A power stage gives off 220 W, and this part leads that heat into water while it carries the stage on a steel floor. From one origin in plan, M3 screws hold six TO-247 devices at (±13, -10/24/58), a thermostat at (16/40, -56) and a circuit board's spacers at (±44, -30/41/84), an M4 screw holds a rectifier at (-10, -56), and M4 screws come up through the floor at (±42, -45/70). The water flows in a ready-bent copper tube of 8 mm outside diameter, its axis 10 mm above the floor, with legs at x ±28, a cross run at y -69, corners of 16 mm radius and end fittings from y 96 on, the leg at x -28 turning up from y 94; the rest of the water loop is copper and brass, and 200 are needed a year.

Heat has to spread from six small devices to one tube, and the top must be flat under all of them. A milled block of 6061-T6, 100 x 180 x 20 mm, does both. Its rear edge at y 90 stays short of the tube's fittings.

The water stays inside the copper tube, because aluminium would corrode in a copper and brass loop. The tube lies in a groove 8.2 mm wide, which leaves 0.1 mm on each side for heat-conducting epoxy. The groove is open below, so the bent tube goes in from underneath and the top face stays whole, with 5.9 mm of metal over the groove.

The device holes are nearly 10 mm deep with their drill points and would cut into the groove if they lay above it. At x ±13 they pass well inside the tube's legs. All threads are blind: M3 with 7.5 mm, M4 with 10 mm.

The part in FreeCAD (millimetres):

```python
"""Cold plate."""

import math

import FreeCAD as App
import Part
from FreeCAD import Vector

M3_DEEP, M4_DEEP = 7.5, 10  # blind threads
COLD_W = 100
COLD_L = 180
COLD_T = 20
COOLING_X = 28
COOLING_FRONT = -69
COOLING_R = 16
COOLING_GROOVE, COOLING_STUB, COOLING_KNEE = 8.2, 6, 20  # the groove's width; then how far the tube's outlet, and the corner where its inlet turns up, lie behind the plate
COLD_SCREWS = [(x, y) for x in (-42, 42) for y in (-45, 70)]
DEVICE_X = 13
DEVICE_YS = (-10, 24, 58)
RECTIFIER_AT, THERMOSTAT_AT, THERMOSTAT_PITCH = (-10, -56), (28, -56), 24
INVERTER_POSTS = [(x, y) for x in (-44, 44) for y in (-30, 41, 84)]
Z = Vector(0, 0, 1)
SIDES = (1, -1)


def drilled(d, deep, at, along):
    """A hole of a 118 degree drill."""
    point = Part.makeCone(d / 2, 0, 0.3 * d, at + along * deep, along)
    return Part.makeCylinder(d / 2, deep, at, along).fuse(point)


def tapped(d, deep, at, along):
    """A blind coarse thread, with its tap drill three pitches deeper."""
    pitch = {3: 0.5, 4: 0.7}[d]
    return Part.makeCylinder(d / 2, deep, at, along).fuse(drilled(d - pitch, deep + 3 * pitch, at, along))


def about(centre, places):
    return [(centre[0] + x, centre[1] + y) for x, y in places]


DEVICES = [(s * DEVICE_X, y) for y in DEVICE_YS for s in SIDES]  # the first is the regulator's diode
THERMOSTAT_SCREWS = about(THERMOSTAT_AT, [(s * THERMOSTAT_PITCH / 2, 0) for s in SIDES])
COOLING_WAY = [Vector(COOLING_X, COLD_L / 2 + COOLING_STUB, COLD_T / 2),
               *[Vector(s * COOLING_X, COOLING_FRONT, COLD_T / 2) for s in SIDES],
               Vector(-COOLING_X, COLD_L / 2 + COOLING_KNEE, COLD_T / 2)]  # from outlet to inlet


def cooling_path():
    edges, start = [], COOLING_WAY[0]
    for before, corner, after in zip(COOLING_WAY, COOLING_WAY[1:], COOLING_WAY[2:]):
        back = (before - corner).normalize() * COOLING_R
        on = (after - corner).normalize() * COOLING_R
        middle = corner + (back + on) * (1 - math.sqrt(0.5))  # of a square corner's arc
        edges.append(Part.LineSegment(start, corner + back).toShape())
        edges.append(Part.Arc(corner + back, middle, corner + on).toShape())
        start = corner + on
    edges.append(Part.LineSegment(start, COOLING_WAY[-1]).toShape())
    return Part.Wire(edges)


path, r = cooling_path(), COOLING_GROOVE / 2
outlet = COOLING_WAY[0]
legs = Part.makePolygon([outlet + Vector(x, 0, z) for x, z in ((r, 0), (r, -COLD_T), (-r, -COLD_T), (-r, 0))])
arch = Part.Arc(outlet + Vector(-r, 0, 0), outlet + Vector(0, 0, r), outlet + Vector(r, 0, 0)).toShape()
groove = path.makePipeShell([Part.Wire([*legs.Edges, arch])], True, False)  # for the tube, open below

plate = Part.makeBox(COLD_W, COLD_L, COLD_T, Vector(-COLD_W / 2, -COLD_L / 2, 0))
plate = plate.cut(groove)
holes = [tapped(3, M3_DEEP, Vector(*at, COLD_T), -Z) for at in DEVICES + INVERTER_POSTS + THERMOSTAT_SCREWS]
holes.append(tapped(4, M4_DEEP, Vector(*RECTIFIER_AT, COLD_T), -Z))
holes += [tapped(4, M4_DEEP, Vector(*at, 0), Z) for at in COLD_SCREWS]

result = plate.cut(holes).removeSplitter()
Part.show(result)
```
